The ball of a desk globe turns on this hidden, stationary part, which also ties together the two ends of a springy arc. Distances run from the ball's centre, the same both ways: the ball's plain bearings, 5.2 mm in bore, lie from 89.7 to 99.7 mm; a spacer with a 2 mm floor and a 4.2 mm hole must be stopped with its inner face at 100.1 mm; and a nut with an M4 × 0.7 thread from 103 to 110.8 mm, drilled on to 112 mm, pulls the arc and spacer inwards with 1,000 N. Each bearing puts up to 10.5 N across it. Indoor use, 40,000 a year.

The distance between the stops decides whether the ball runs free, so I make both stops shoulders on one piece. It is cut from 5 mm bright bar in 11SMnPb30, whose drawn surface serves as the bearing journal with 0.2 mm of play.

Each end is turned down from 100.1 mm outwards and threaded M4 over its last 8 mm. The tip is at 109.6 mm, short of the nut's drilled end, so the nut never bottoms; less the tip's 0.5 mm chamfer, 6.1 mm of full thread engages.

A 3 mm relief, 1.5 mm wide, lets the threading tool run out and the spacer sit square on the shoulder. It carries 1,000 N / 7.1 mm² ≈ 140 MPa. The shoulder is a narrow ring round the 4.2 mm hole and sees 1,000 / 5.8 ≈ 170 MPa.

The tips have 0.5 mm chamfers to start the nuts. Both ends are the same, so it can go in either way round. Zinc plating protects it.

The model, in OpenSCAD:

```openscad
// Axle.

$fn = 96;

POLE_Z = 99.7;  // thrust flat under the spacer's flange
M4 = 4;
AXLE_D = 5;
AXLE_END = 9.5;
END_FLOAT = 0.8;  // also takes the ball's growth in a warm room
SHOULDER_Z = POLE_Z + END_FLOAT / 2;
RELIEF_D = 3;
RELIEF_W = 1.5;
TIP_CHAMFER = 0.5;

module half_profile() {
    tip_z = SHOULDER_Z + AXLE_END;
    polygon([
        [0, 0],
        [AXLE_D / 2, 0],
        [AXLE_D / 2, SHOULDER_Z],
        [RELIEF_D / 2, SHOULDER_Z],
        [RELIEF_D / 2, SHOULDER_Z + RELIEF_W],
        [M4 / 2, SHOULDER_Z + RELIEF_W],
        [M4 / 2, tip_z - TIP_CHAMFER],
        [M4 / 2 - TIP_CHAMFER, tip_z],
        [0, tip_z]
    ]);
}

module axle() {
    rotate_extrude()
        union() {
            half_profile();
            mirror([0, 1]) half_profile();
        }
}

axle();
```
